- 300 a year, for a ball launcher used outdoors.
- The piece is one side of a fork, on a welded steel pedestal, in which a tilting arm swings.
- Datum: the arm's pivot axis, level.
- Pivot: 16 mm pin. The arm with its bearings is 32 mm wide and needs 0.8 mm of end play.
- Pedestal: a vertical 4 mm steel web, its face 29 mm behind the axis.
- Cross plate: 5 mm steel, its rear face 5 mm behind the axis and its front face in line with it, from 58 to 113 mm below the axis. It ties the fork to the pedestal's sides and can be slotted.
- A 12 mm thick spacer lies between the two sides, 46 to 58 mm below the axis.
- Load: each shot twists the arm about the vertical with up to 205 N m. With the drive's push that makes about 5 kN at the pin on each side, reversing.

About 5 kN per side, shot after shot, has to get from a 16 mm pin into thin sheet. A 4 mm web alone would flex, so the cheek is a 10 mm S235 plate, laser cut. The pin bears on it with 5,000/(16 × 10) = 31 MPa.

The plate is 123 mm tall, from 20 mm above the axis to 103 mm below. Its whole rear edge can meet the web, which spreads the load over a long weld. The top is rounded to 20 mm round the pin, leaving 12 mm of metal outside the hole.

Below, it narrows to 35 mm and passes through the cross plate's slot, standing 6 mm out in front. The joint can then be welded from the front, where a torch reaches it.

The hole has a 0.5 mm lead-in. It is reamed through both cheeks after welding, because the pin must run true through the pair.

The model, in FreeCAD:

```python
"""Pivot cheek, drawn lying flat: the pivot axis is z, x points to the front and y is up."""

import math
import FreeCAD as App
import Part
from FreeCAD import Vector

LEAD_IN = 0.5
POST_T = 4
POST_BACK = -105
POST_INSIDE = POST_BACK + POST_T
PITCH_Y = -72
PITCH_PIN = 16
CHEEK_T, CHEEK_R, CHEEK_FRONT, CHEEK_DROP = 10, 20, 6, 103
BRIDGE_DROP = (58, 113)
WEB_GAP = PITCH_Y - POST_INSIDE


def polar(radius, angle):
    return Vector(radius * math.cos(math.radians(angle)), radius * math.sin(math.radians(angle)), 0)


def led_in_hole(d, position, depth):
    """A through bore with a lead-in; the position lies on the face that it is entered from."""
    r = d / 2
    profile = Part.makePolygon([
        position,
        position + Vector(r + LEAD_IN, 0, 0),
        position + Vector(r, 0, -LEAD_IN),
        position + Vector(r, 0, -depth),
        position + Vector(0, 0, -depth),
        position,
    ])
    return Part.Face(profile).revolve(position, Vector(0, 0, 1), 360)


top = Vector(0, CHEEK_R, 0)
nose = polar(CHEEK_R, -45)
outline = Part.makePolygon([
    top,
    Vector(-WEB_GAP, CHEEK_R, 0),
    Vector(-WEB_GAP, -CHEEK_DROP, 0),
    Vector(CHEEK_FRONT, -CHEEK_DROP, 0),
    Vector(CHEEK_FRONT, -BRIDGE_DROP[0], 0),
    nose,
])
arc = Part.Arc(nose, Vector(CHEEK_R, 0, 0), top).toShape()
cheek = Part.Face(Part.Wire(outline.Edges + [arc])).extrude(Vector(0, 0, CHEEK_T))
cheek = cheek.cut(led_in_hole(PITCH_PIN, Vector(0, 0, CHEEK_T), CHEEK_T))

result = cheek
Part.show(result)
```
